Between the right flank of a toy's body and the round hub of the arm that carries its handle there is a 5 mm gap, which this plate fills while it also dresses the flank. From the hub's axis, two 8 mm pegs of the arm pass through to the flank at 17 ahead and 17 behind, and a 10 mm quarter-turn pin with 4 mm wide lugs reaching 7.6 mm from its centre passes through the middle, its lugs in line with the pegs until it is turned; the hub is 55 mm across. The flank is flat from 34 ahead to 53 behind, and from 19 below to about 25 above. The plate is clamped by the pin, bears about 3 N of the toy's weight besides knocks, and is needed 60,000 times a year.

The only exact dimension is the 5 mm between flank and hub, so the plate is built round a flat boss of that height. All of it, the boss too, is a 1.8 mm ABS shell, open toward the flank.

The boss has 8.2 mm holes for the pegs and a keyhole for the pin and its lugs. The pegs therefore locate the plate, and the pin holds it without a fastener of its own.

Round the boss the shell rises to 8, 10 and 12 mm in a wing behind and a lug in front. The hub sits in a round recess of these, with about 0.4 mm of clearance all round, so that the joint is hidden and the hub does not rub.

The wing runs 56 mm back from the axis, just past the rear end of the flat flank. All features lie along the mould's opening, and a plain two-plate mould makes it.

CAD program (FreeCAD, mm):

```python
"""Right side plate. x runs to the rear and y up, with the hub's axis at x = 7, y = 105. The flank is the plane z = 0.
The plate is drawn as its left twin, which rises toward +z, and then mirrored, so that it rises toward -z."""

import math
import FreeCAD as App
import Part
from FreeCAD import Vector

WALL, DRAFT, PLAY = 1.8, 1, 0.2
HUB_X, HUB_Z, HUB_R, STRUT_Y = 7, 105, 27.5, 62
FLANK_Y = 50
LOCK_SHANK = 10
LUG_R = 7.6
LUG_WIDTH = 4
HUB_PEGS, HUB_PEG_D = [(HUB_X - 17, HUB_Z), (HUB_X + 17, HUB_Z)], 8
INNER_DEPTH = 7
PLATE_BACK, PLATE_FACE, BLADE_FACE = FLANK_Y - STRUT_Y, -4, 0
WING = [(10, 124), (58, 140, 3), (63, 137, 3), (63, 131), (58, 127), (58, 112), (10, 92)]
WING_BLADE = [(20, 104), (43, 113), (47, 118), (61, 120), (61, 109), (42, 95), (33, 89), (20, 97)]
LUG_FACE, WING_STUD, LUG_STUD, WING_SLITS = -2, (59, 135), (-23.6, 115), [(53, 119.5, 128), (40, 125, 131)]
NOSE_LUG = [(-28, 119, 4), (-28, 111, 4), (-5, 98), (-5, 114), (-17, 124)]


def outline(corners, z, inset=0.0, least=0.0):
    """A wire at height z through corners (x, y) or (x, y, radius), set in by inset. A radius that would shrink below least is left sharp."""
    points = [Vector(c[0], c[1], z) for c in corners]
    sense = math.copysign(1, sum(a.cross(b).z for a, b in zip(points, points[1:] + points[:1])))
    ends = []
    for k, corner in enumerate(corners):
        come = (points[k] - points[k - 1]).normalize()
        go = (points[(k + 1) % len(points)] - points[k]).normalize()
        turn = math.atan2(come.cross(go).z, come.dot(go))
        at = points[k] + Vector(0, 0, sense).cross(come + go) * (inset / (1 + come.dot(go)))
        r = corner[2] - inset * math.copysign(1, turn * sense) if len(corner) > 2 else 0
        if r > least + 0.1:
            run = r * math.tan(abs(turn) / 2)
            middle = at + (go - come).normalize() * (r / math.cos(turn / 2) - r)
            ends.append((at - come * run, middle, at + go * run))
        else:
            ends.append((at,))
    edges = []
    for here, there in zip(ends, ends[1:] + ends[:1]):
        if len(here) == 3:
            edges.append(Part.Arc(*here).toShape())
        if (there[0] - here[-1]).Length > 1e-5:
            edges.append(Part.LineSegment(here[-1], there[0]).toShape())
    return Part.Wire(edges)


def box(x0, x1, y0, y1):
    return [(x0, y0), (x1, y0), (x1, y1), (x0, y1)]


def prism(corners, z0, z1, draft=DRAFT, edge=0.0, wall=0.0):
    """A drafted extrusion with a chamfer of edge round its far face. With wall: the room inside it."""
    way = math.copysign(1, z1 - z0)
    z1, edge = z1 - way * wall, max(edge - 0.6 * wall, 0)
    lean = (abs(z1 - z0) - edge) * math.tan(math.radians(draft))
    sections = [outline(corners, z0, wall, lean + edge), outline(corners, z1 - way * edge, wall + lean, edge)]
    if edge:
        sections.append(outline(corners, z1, wall + lean + edge))
    return Part.makeLoft(sections, True, True)


def prisms(wall):
    """The wing, its blade and the nose lug. With wall: the rooms inside them."""
    return [
        prism(WING, 0, PLATE_FACE - PLATE_BACK, edge=0.8, wall=wall),
        prism(WING_BLADE, 0, BLADE_FACE - PLATE_BACK, edge=2.4, wall=wall),
        prism(NOSE_LUG, 0, LUG_FACE - PLATE_BACK, edge=1, wall=wall),
    ]


def pin(at, d, z0, z1, draft=DRAFT):
    """A round of diameter d at z0 that tapers toward z1."""
    length = abs(z1 - z0)
    far_r = d / 2 - length * math.tan(math.radians(draft))
    return Part.makeCone(d / 2, far_r, length, Vector(*at, z0), Vector(0, 0, math.copysign(1, z1 - z0)))


def turned(profile, at):
    """The profile (r, z) revolved about an upright axis."""
    points = [Vector(r, 0, z) for r, z in profile]
    face = Part.Face(Part.makePolygon(points + points[:1]))
    return face.revolve(Vector(0, 0, 0), Vector(0, 0, 1), 360).translated(Vector(*at, 0))


def keyhole(at, z0, z1):
    """The opening that the quarter-turn pin's shank and lugs pass, with the lugs along x."""
    x, y = at
    shank = Part.makeCylinder(LOCK_SHANK / 2 + PLAY, z1 - z0, Vector(x, y, z0))
    lugs = Part.makeBox(2 * (LUG_R + PLAY), LUG_WIDTH + 2 * PLAY, z1 - z0,
                        Vector(x - LUG_R - PLAY, y - LUG_WIDTH / 2 - PLAY, z0))
    return shank.fuse(lugs)


def make_left_side_plate():
    hub = (HUB_X, HUB_Z)
    seat = -INNER_DEPTH - PLATE_BACK
    skin = prisms(0) + [pin(hub, 2 * (HUB_R - 1), 0, seat)]
    room = prisms(WALL) + [pin(hub, 2 * (HUB_R - 1 - WALL), 0, seat - WALL)]
    plate = skin[0].fuse(skin[1:]).removeSplitter()
    for s in room:
        plate = plate.cut(s)

    # the arm's hub is let into the plate
    skin = prisms(0.5)
    skin = skin[0].fuse(skin[1:]).removeSplitter()
    plate = plate.fuse(skin.common(pin(hub, 2 * (HUB_R + 2.3), 14, seat - WALL))).removeSplitter()
    plate = plate.cut(pin(hub, 2 * HUB_R + 0.9, 14, seat)).removeSplitter()
    plate = plate.cut(keyhole(hub, 0, 8))
    for x, y in HUB_PEGS:
        plate = plate.cut(Part.makeCylinder((HUB_PEG_D + PLAY) / 2, 8, Vector(x, y, 0)))

    for at, top in ((WING_STUD, PLATE_FACE - PLATE_BACK), (LUG_STUD, LUG_FACE - PLATE_BACK)):
        plate = plate.fuse(turned([(0, top - 0.5), (2.4, top - 0.5), (2.2, top + 0.5), (1.2, top + 1.2), (0, top + 1.2)], at))
    for x, z0, z1 in WING_SLITS:
        plate = plate.cut(prism(box(x, x + 1.2, z0, z1), PLATE_FACE - PLATE_BACK, PLATE_FACE - PLATE_BACK - 0.5))
    return plate.removeSplitter()


part = make_left_side_plate()

result = part.mirror(Vector(0, 0, 0), Vector(0, 0, 1))
Part.show(result)
```
